The rotor core of a ten-pole servomotor is stacked from these; plan on 900,000 a year.

The shaft's seat is 45.06 in diameter, with two opposite keys, 8 wide, that stand 3 above it. Outside, ten arc magnets per row lie on the core at 47.5 from the axis, each 25.4 wide and 4 thick, and they need to be spaced evenly while the glue sets. There are three rows along the shaft, and they are magnetised together once all are on it. Against cogging, each row must sit 2° further round than the one before, all on the same straight keys. I want one sheet for all three rows. The rotor runs at 3,000 rpm, carries 72 N m at peak and gets to about 117 °C. Keep it light, because the arm has to accelerate it, and keep it in balance.

The magnets' field stands almost still in the rotor, so 0.5 sheet in M400-50A will do, stamped in a progressive die.

One sheet gives the skew through its keyways. It has three opposite pairs, one in the middle and one turned 110° to either side. Three poles span 108°, so a pack turned by 110° brings its magnets back in line plus 2°. Three is odd, so magnets already magnetised could meet north to south; these get their poles only on the shaft, all rows alike. Opposite pairs keep the sheet in balance.

The bore is 45 ±0.04 on a 45.06 seat, so even the largest bore is tight. Keyways are 3.3 deep and clear the keys by 0.3.

Ten nibs, 3.9 wide and 1 high, space the magnets on the 95 rim. Neighbouring magnets leave 4.1 between them at the rim, so each has about 0.1 of play on either side. Between nibs only 3 wide each could slip 0.57 either way. That is 0.7°, a third of the step between rows. Ten holes of 12 on a 70 circle lie under the poles' middles, where the core carries the least flux round to the next pole. Over 75 of core they save about 0.65 kg. They leave 6.5 to the rim and 3.8 to the nearest keyway.

CAD program (build123d, mm):

```python
"""Rotor sheet. Nibs space the magnets, and the holes lie under the poles' middles. The keyways come in opposite pairs, so the sheet is in balance.

The middle pack sits on the pair that stands alone, and the outer packs on its two neighbours, which gives the skew."""

from build123d import *

POLES, MAGNET_ROWS, SKEW = 10, 3, 2
CORE_D, CORE_BORE, CORE_HOLES, CORE_HOLE_D, NIB = 95, 45, 70, 12, (3.9, 1)  # the magnets leave 4.1 for a nib
CORE_SHEET_T = 0.5
CORE_KEY, CORE_KEY_DEPTHS, ROW_TURN = (8, 7, 80), (4, 3.3), 108  # DIN 6885 A, two opposite each other; depths in shaft and sheet
KEY_PLAY = 0.04
ROW_ANGLES = [(k - 1) * (ROW_TURN + SKEW) for k in range(MAGNET_ROWS)]


def keyed_bore(bore, turns=(0,)):
    """A bore with two opposite keyways for each of the turns, which brings them onto the core's keys."""
    with BuildSketch() as hole:
        Circle(bore / 2)
        with Locations([Rot(0, 0, -turn) for turn in turns]):
            RectangleRounded(CORE_KEY[0] + KEY_PLAY, CORE_BORE + 2 * CORE_KEY_DEPTHS[1], 0.25)
    return hole.sketch


with BuildPart() as sheet:
    with BuildSketch():
        Circle(CORE_D / 2)
        with PolarLocations(CORE_D / 2, POLES, 180 / POLES):
            RectangleRounded(2 * NIB[1], NIB[0], 0.4)
        add(keyed_bore(CORE_BORE, ROW_ANGLES), mode=Mode.SUBTRACT)
        with PolarLocations(CORE_HOLES / 2, POLES):
            Circle(CORE_HOLE_D / 2, mode=Mode.SUBTRACT)
    extrude(amount=CORE_SHEET_T)

result = sheet.part
```
